An operator closes a mug press by pulling a flat steel lever, dozens of times a day. This part makes the lever comfortable to hold.

- The lever's blade is 15 mm wide and 6 mm thick, and ends in a half-round 144 mm from the link pin, which is the datum.
- Both edges of the blade have a rounded notch at 100 mm and at 130 mm, 2 mm deep and about 7 mm long.
- The first 15 mm from the pin must stay bare for the moving links.
- The hand pulls and pushes with up to 80 N, across the blade's edges. The part must not turn, slip or work loose.
- Hands may be warm or greasy.
- Two per machine, so 6,000 a year.

A push-on sleeve relies on friction and creeps off in time. Moulding the grip straight onto the blade avoids this. TPE flows into the four notches and sets there as plugs, so it can't slide, and the flat blade keeps it from turning. At this volume the mould with its lever insert is worth having.

The hand part is a plain 22 mm cylinder from 36 to 150 mm, long enough for a whole hand. It covers the blade's end by 6 mm, and a 7 mm radius there suits the palm. The thinnest cover, over the blade's corners, is about 3 mm, so the steel edges aren't felt.

Towards the pin a slimmer neck, 9 × 18 mm, continues to 22 mm. It covers the blade's edges with 1.5 mm of TPE, and their corners with about 0.9 mm, where a finger may stray, and stops 7 mm short of the zone for the links.

CAD program (FreeCAD, mm):

```python
"""Grip, in its place on the closed lever.

The origin is the lever's pivot. The link pin, from which the brief measures, is at KNUCKLE,
22 mm from the pivot; from there the blade rises towards -X, at 41 degrees to the horizontal.
"""

import FreeCAD as App
import Part
from FreeCAD import Vector
from math import cos, radians, sin

CRANK = 22
OVER_CENTRE = 5
KNUCKLE = (-CRANK * cos(radians(OVER_CENTRE)), -CRANK * sin(radians(OVER_CENTRE)))
LEVER_T, LEVER_W, LEVER_L, LEVER_RISE = 6, 15, 144, 41
GRIP_D, GRIP_NECK, GRIP_FROM, GRIP_TO = 22, 22, 36, 150
GRIP_KEYS, GRIP_KEY_R = (100, 130), 4  # notches in the lever that the grip fills
SIDES = (-1, 1)


def make_lever():
    r, y = LEVER_W / 2, -LEVER_T / 2
    a, b = Vector(-r, y, r), Vector(r, y, r)
    c, d = Vector(r, y, LEVER_L - r), Vector(-r, y, LEVER_L - r)
    outline = Part.Wire([
        Part.Arc(a, Vector(0, y, 0), b).toShape(),
        Part.LineSegment(b, c).toShape(),
        Part.Arc(c, Vector(0, y, LEVER_L), d).toShape(),
        Part.LineSegment(d, a).toShape(),
    ])
    keys = [
        Part.makeCylinder(
            GRIP_KEY_R,
            2 * LEVER_T,
            Vector(s * (LEVER_W + GRIP_KEY_R) / 2, -LEVER_T, at),
            Vector(0, 1, 0),
        )
        for at in GRIP_KEYS
        for s in SIDES
    ]
    return Part.Face(outline).extrude(Vector(0, LEVER_T, 0)).cut(keys)


# The parts are modelled with the blade along Z and its thickness along Y
BLADE = App.Placement(
    Vector(KNUCKLE[0], 0, KNUCKLE[1]),
    App.Rotation(Vector(0, 1, 0), LEVER_RISE - 90),
)

grip = Part.makeCylinder(GRIP_D / 2, GRIP_TO - GRIP_FROM, Vector(0, 0, GRIP_FROM))
grip = grip.makeFillet(7, [max(grip.Edges, key=lambda e: e.CenterOfMass.z)])
grip = grip.makeFillet(1.5, [min(grip.Edges, key=lambda e: e.CenterOfMass.z)])

neck = Part.makeBox(
    LEVER_W + 3,
    LEVER_T + 3,
    GRIP_FROM - GRIP_NECK + 2,
    Vector(-(LEVER_W + 3) / 2, -(LEVER_T + 3) / 2, GRIP_NECK),
)
neck = neck.makeFillet(3, [e for e in neck.Edges if abs(e.tangentAt(e.FirstParameter).z) > 0.9])

result = grip.fuse(neck).cut(make_lever()).removeSplitter()
result.Placement = BLADE
Part.show(result)
```
